- A visible, painted cover that makes a rounded shoulder over the right arm joint of a serving robot. 60 a year, with little money for tools.
- Datum: the joint's centre. One axis runs sideways out of the body, the other forwards along the arm.
- Arm: tube of 25.4 mm, ending 21 mm behind the centre. It has a 4.5 mm cross hole 58 mm ahead of it.
- Joint: a metal pin 44 mm across on the sideways axis, reaching 20 mm outwards. An M5 screw goes down into it at the centre and must stay reachable.
- A sensor cable comes out of the body 31 mm behind the centre and enters the tube's open end.
- Towards the body it meets a collar of 87.6 mm outside and 74 mm inside, whose end lies 32 mm inwards of the centre.
- Load: a guest's shove of 60 N.

The body is round about the arm, so I turn it from ABS bar: a ball of 116 mm that tapers into a nose 84 mm ahead of the centre. It needs no mould and paints well.

From the body's side a pocket of 74 mm is milled, to 22 mm beyond the centre. It clears the pin's end by 2 mm and gives the cable room to bend into the tube. A step of 88 mm takes the collar, with a bond line. The ball would run out to a feather edge there, so I cut it off flat at 36 mm, where 1.5 mm of wall remains.

The nose is bored 26 mm for the tube. A well of 9.5 mm at the centre lets a key reach the joint's screw. A second well, 58 mm ahead, takes a long M4 that passes the tube's cross hole and holds in the plastic below. It keeps the cover from sliding or turning, and the shove goes into the tube.

CAD program (CadQuery, mm):

```python
"""Shoulder cover right."""

import math

import cadquery as cq

CLEAR = {3: 3.4, 4: 4.5, 5: 5.5, 6: 6.6, 8: 9}  # clearance holes
ARM_BORE = 26
PEAR_R, PEAR_TAPER, PEAR_NOSE, PEAR_MOUTH, PEAR_COLLAR, PEAR_SCREW = 58, 22, 84, 19, 88, 58
PEAR_ROOM, PEAR_FLOOR, PEAR_SOCKET, PEAR_SEAT = 74, 22, 32, 30
PEAR_RIM, PEAR_RIM_X, PEAR_RIM_R = 36, -22, 48  # a land round the socket, in place of a feather edge: its height, where it starts to rise with the nose, and its radius there
WELL_D = 9.5


def crown(angle):
    a = math.radians(angle)
    return PEAR_R * math.cos(a), PEAR_R * math.sin(a)


# The cover's outline about x
pear = (
    cq.Workplane("XY")
    .moveTo(PEAR_R, 0)
    .threePointArc(crown((90 + PEAR_TAPER) / 2), crown(90 + PEAR_TAPER))
    .tangentArcPoint((-PEAR_NOSE, PEAR_MOUTH), relative=False)
    .lineTo(-PEAR_NOSE, 0)
    .close()
    .revolve(360, (0, 0, 0), (1, 0, 0))
)

cover = pear
for y, d in ((PEAR_FLOOR, PEAR_ROOM), (-PEAR_SOCKET, PEAR_COLLAR)):  # room for pin and cable, socket for the collar
    cover = cover.cut(cq.Workplane("XZ", origin=(0, y, 0)).circle(d / 2).extrude(2 * PEAR_R))

# the land on the socket's rim
rim_y = -(PEAR_RIM + PEAR_RIM_R)
land = (
    cq.Workplane("XY")
    .moveTo(PEAR_RIM_X, -PEAR_RIM)
    .lineTo(PEAR_RIM_X + 2 * PEAR_R, -PEAR_RIM)
    .lineTo(PEAR_RIM_X + 2 * PEAR_R, rim_y - PEAR_RIM_R)
    .lineTo(PEAR_RIM_X, rim_y - PEAR_RIM_R)
    .threePointArc((PEAR_RIM_X - PEAR_RIM_R, rim_y), (PEAR_RIM_X, -PEAR_RIM))
    .close()
    .extrude(PEAR_R, both=True)
)
cover = cover.cut(land)

cover = cover.cut(cq.Workplane("YZ").circle(ARM_BORE / 2).extrude(-PEAR_NOSE))

for x, z in ((0, 0), (-PEAR_SCREW, PEAR_SEAT)):
    cover = cover.cut(cq.Workplane("XY", origin=(x, 0, z)).circle(WELL_D / 2).extrude(2 * PEAR_R))

screw = cq.Workplane("XY", origin=(-PEAR_SCREW, 0, 0))
cover = cover.cut(screw.circle(CLEAR[4] / 2).extrude(PEAR_R))
cover = cover.cut(screw.circle(2).extrude(-PEAR_R))  # M4 under the tube

result = cover
```
